- When an airport dolly brakes, its container pushes against an upright 12 mm steel deck beam that stands across two chassis rails. This part braces the beam on a rail.
- Datum: the corner where the beam's inner face meets the rail's top.
- Push: 6.4 kN in all, shared by two braces, 123 mm above the rail.
- The rail is a steel tube 60 mm wide with a 4 mm wall and corners rounded by 8 mm, and runs square to the beam. The two are welded together along the corner.
- A deck panel lies 100 mm above the rail. Its flange hangs to 61 mm above the rail, so the brace stands 19 mm from the rail's middle, toward the dolly's side, and clears the flange by 1.4 mm.
- Outdoors, painted with the chassis.
- 100 a year.

Without a brace the 12 mm beam would bend where it stands on the rails. Over two widths of 60 mm that is 6,400 × 123 / 2,880 = 273 MPa, too much for a load that comes with every hard stop.

A triangular plate turns the bending into its own depth. It is 100 mm long on the rail and 88 mm high on the beam, 12 mm below the deck panel. At its foot 3,200 × 123 / 16,900 = 23 MPa.

It is laser-cut from the beam's own thickness and grade, 12 mm S355, so the weld on the beam joins equal plates. The rail's wall is only 4 mm, so the two fillets along the foot keep to a throat of 3 mm. The brace's outer face stands 3 mm out over the rail's rounded corner, so the fillet there only fills the gap and isn't counted. The inner one alone sees 3,200 × 123 / 4,230 = 93 MPa, a third of the bare beam's stress. The inner corner is cut off by 8 mm to pass over the weld between beam and rail. The two tips end in 12 mm lands, because a sharp point would burn away in welding.

The part in CadQuery (millimetres):

```python
"""Deck gusset. Braces a deck beam on a main rail against the container's push when the dolly brakes.
Drawn lying flat: from the corner of beam and rail, x runs along the rail and y up the beam; z = 0 is the middle of the thickness."""

import cadquery as cq

DECK_BEAM_T = 12
GUSSET = (100, 88)

length, height = GUSSET
gusset = (
    cq.Workplane("XY", origin=(0, 0, -DECK_BEAM_T / 2))
    .polyline([(0, 0), (length, 0), (length, 12), (12, height), (0, height)])
    .close()
    .extrude(DECK_BEAM_T)
    .edges("|Z").edges("<X").edges("<Y")
    .chamfer(8)
)

result = gusset
```
